One pin design is to serve two heavy joints in a demolition robot's turret: the foot of the boom, and the base of its cylinder. Distances are from the middle plane, the same on both sides.

- Seats: steel bosses with 50 mm bores and outer faces at 161 mm. At the boom foot they begin at 112 mm, within plates at 122 to 147 mm. At the cylinder they begin at 31 mm.
- Boom foot: the load comes through bronze bushes at 61 to 111 mm. Cylinder: through an eye that ends at 30 mm.
- Load: 200 kN across the pin, reversing.
- The pin must not turn in its seats. A welded stop, 8 mm high, stands on one boss face, 26.5 mm from the axis.
- A loose cap, 64 mm across and 8 mm thick, with an M16 x 30 bolt, closes the other end.
- It must draw out to one side for repair. Grit, grease.
- 200 a year.

Bending at the boom foot decides the steel. Half the load acts at the middle of a bush, 86 mm out. If I take the support at the middle of the plate, the lever is 48 mm. That makes 4.8 kN m, or about 400 N/mm² on a 49.8 mm shank. S355 would yield. Heat-treated 42CrMo4 yields at about 650 N/mm² in this size, so it carries the peak. But the load reverses, and the fatigue limit of a plain ground shank this thick is only about 380 N/mm². The surface must therefore be induction hardened, 3 mm deep and out to 140 mm on each side, which also saves it from wear in the bronze. Under the hard layer the stress is down to about 350 N/mm², so the margin for endless full reversals stays thin.

The shank is ground to 49.8 mm, which gives 0.2 mm of play for drawing it out. A head of 64 x 8 mm holds one end. A flat milled on it, 26 mm from the axis, lies 0.5 mm from the stop.

The shank is 322.5 mm long, so it stands 0.5 mm proud of the far boss. The cap therefore clamps on the pin, not on the boss. The M16 thread is 30 mm deep, and the bolt uses 22 of it. A 2 mm chamfer leads the pin into the bushes.

CAD program (CadQuery, mm):

```python
"""Foot pin."""

import cadquery as cq

CHEEK_Y = (122, 147)
BOSS_PROUD = 14
BIG_PIN = 50
PIN_PLAY = 0.2
PIN_HEAD = 8
PIN_THREAD = 30
HEAD_FLAT = 1
PITCH = {4: 0.7, 6: 1, 8: 1.25, 10: 1.5, 12: 1.75, 16: 2, 18: 1.5, 22: 1.5, 24: 1.5, 40: 1.5}


def spin(profile, z=0):
    """Revolves a profile of (radius, height) about the Z axis, with heights from z."""
    return (
        cq.Workplane("XZ", origin=(0, 0, z))
        .polyline(profile)
        .close()
        .revolve(360, (0, 0, 0), (0, 1, 0))
    )


def blind_thread(d, depth, z):
    """A tapped hole below z: the thread, the tap drill's run-on and its point."""
    core, drilled = (d - PITCH[d]) / 2, depth + 4 * PITCH[d]
    return spin([(0, -drilled - 0.6 * core), (core, -drilled), (core, -depth), (d / 2, -depth), (d / 2, 0), (0, 0)], z)


size = BIG_PIN
half = CHEEK_Y[1] + BOSS_PROUD

r, head, end = (size - PIN_PLAY) / 2, size / 2 + 7, half + 0.5

pin = spin([
    (0, -half - PIN_HEAD),
    (head - 2, -half - PIN_HEAD),
    (head, 2 - half - PIN_HEAD),
    (head, -half),
    (r, -half),
    (r, end - 2),
    (r - 2, end),
    (0, end),
])
flat = cq.Workplane("XY", origin=(-head, -head, -half - PIN_HEAD)).box(
    head - size / 2 - HEAD_FLAT, 2 * head, PIN_HEAD, centered=False
)

result = pin.cut(flat).cut(blind_thread(16, PIN_THREAD, end))
```
